Design the carriage that links the vertical and the front-to-back setting slides of a dispensing head. It rides on one rail and guides the other.

Both rails are dovetails, 26 across the top and 6 high, with 60° flanks. Put the datum on the vertical rail's top face, at its centre. That face looks to the rear. The second rail runs front to back at the block's mid-height. Its top face looks left and lies 27 to the right of the datum.

Each rail has an M6 × 1 screw, 6 off its top face and central, which must drive through 50 mm. The screws reach 58 along the rails, one from the vertical rail's top end and one from the other's rear end. A brass gib, 3 thick, 5 high and 38 long, takes up play on one flank of each, pressed by two M3 set screws in dimples 24 apart.

The head weighs 20 N, up to 145 ahead of the datum. If it catches while rising, 210 N pull down up to 155 ahead. Greased, set by hand, 200 a year.

Two guides at right angles, held true to each other, call for one piece: an L milled from a block of 6061-T6 and hard anodised for the sliding faces.

The block is 40 high. One leg is 52.5 long and the other 58.5, each 18.5 thick, with a 9 mm radius in the knee. The feed nuts are cut straight into the legs: M6 for 12 mm, then opened to 6.6 so that the screw runs free. That leaves 4 mm of metal outside each thread.

The jaws reach 5.5 down a 6 mm rail, so they clear its root by 0.5.

A caught head gives 210 × 0.155 = 33 N m, or about 1.2 kN at the ends of the 40 mm guide. The gib then pushes its 3.6 mm wall out with roughly 1.1 kN, 2.7 mm from the root. The gib stands 0.3 clear of that wall and reaches it only through its M3 screws, so the lower screw brings nearly all of this to one spot. The sloping flank also pulls the gib, and through the screw's tip the wall, away from the root with half of the 1.2 kN, 4.2 mm inside the wall's middle. Spread at 45° to 3 + 2 × 2.7 = 8.4 mm at the root, that is (1,100 × 2.7 + 600 × 4.2) / (8.4 × 3.6² / 6) = 303 MPa in bending and 600 / (8.4 × 3.6) = 20 MPa in tension, about 320 MPa in all. 6061-T6 yields at about 275 MPa, so a caught head can bend the wall for good. The block must be of 7075-T6 instead, which yields above 450 MPa and takes hard anodising too; its shape can stay.

CAD program (CadQuery, mm):

```python
"""Cross block. Rides on the vertical rail and guides the front-to-back one."""

import math
import cadquery as cq

CLEAR = {3: 3.4, 4: 4.5, 5: 5.5, 6: 6.6}  # ISO 273 clearance holes
DRILL_POINT = 0.3  # height of a 118 degree point, in diameters
SLIDE_W, DOVE_W, DOVE_H, JAW_H, PLAY = 40, 26, 6, 5.5, 0.05
FLANK = math.tan(math.radians(30))
GIB_T = 3
GIB_GAP = 0.3
GIB_Z = -2.7
GIB_SCREWS = (-12, 12)
FEED_D = 6
FEED_Z = 6
NUT_L = 12
COLUMN_X = -107
SIDE_X = -80
CROSS_BACK, CROSS_LEG = 53, 13


def way_sides(gib_side):
    """Where a carriage's two flanks meet the floor of its way."""
    half = DOVE_W / 2 + 2 * PLAY
    return -half - (GIB_T + GIB_GAP) * (gib_side < 0), half + (GIB_T + GIB_GAP) * (gib_side > 0)


def dovetail_way(length, gib_side, gib_at):
    """A carriage's way, the tapped holes for its gib screws, and its feed nut."""
    low, high = way_sides(gib_side)
    way = (
        cq.Workplane("YZ")
        .polyline([(low, PLAY), (low + DOVE_H * FLANK, PLAY - DOVE_H), (high - DOVE_H * FLANK, PLAY - DOVE_H), (high, PLAY)])
        .close()
        .extrude(length)
    )
    clear = CLEAR[FEED_D]
    feed = (
        cq.Workplane("XZ", origin=(0, 0, FEED_Z))
        .polyline([
            (0, 0),
            (0, FEED_D / 2),
            (NUT_L - (clear - FEED_D) * DRILL_POINT, FEED_D / 2),
            (NUT_L, clear / 2),
            (length, clear / 2),
            (length, 0),
        ])
        .close()
        .revolve(360, (0, 0), (1, 0))
    )
    screws = (
        cq.Workplane("XZ", origin=(gib_at, 0, GIB_Z))
        .pushPoints([(x, 0) for x in GIB_SCREWS])
        .circle(3 / 2)
        .extrude(-gib_side * SLIDE_W / 2)
    )
    return way.union(screws).union(feed)


CROSS_X = SIDE_X - COLUMN_X
DOWNWARD = cq.Plane((0, 0, SLIDE_W / 2), (0, 0, -1), (0, 1, 0))
FORWARD = cq.Plane((CROSS_X, CROSS_BACK, 0), (0, -1, 0), (-1, 0, 0))

knee = (CROSS_X - CROSS_LEG, CROSS_LEG)
cross = (
    cq.Workplane("XY")
    .polyline([
        (-SLIDE_W / 2, -JAW_H),
        (CROSS_X + JAW_H, -JAW_H),
        (CROSS_X + JAW_H, CROSS_BACK),
        (knee[0], CROSS_BACK),
        knee,
        (-SLIDE_W / 2, CROSS_LEG),
    ])
    .close()
    .extrude(SLIDE_W / 2, both=True)
    .edges(cq.selectors.NearestToPointSelector((*knee, 0)))
    .fillet(9)
)

vertical_way = dovetail_way(SLIDE_W, 1, SLIDE_W / 2).val().moved(DOWNWARD.location)
cross_way = dovetail_way(CROSS_BACK + JAW_H, 1, CROSS_BACK / 2).val().moved(FORWARD.location)

result = cross.cut(cq.Workplane(obj=vertical_way)).cut(cq.Workplane(obj=cross_way))
```
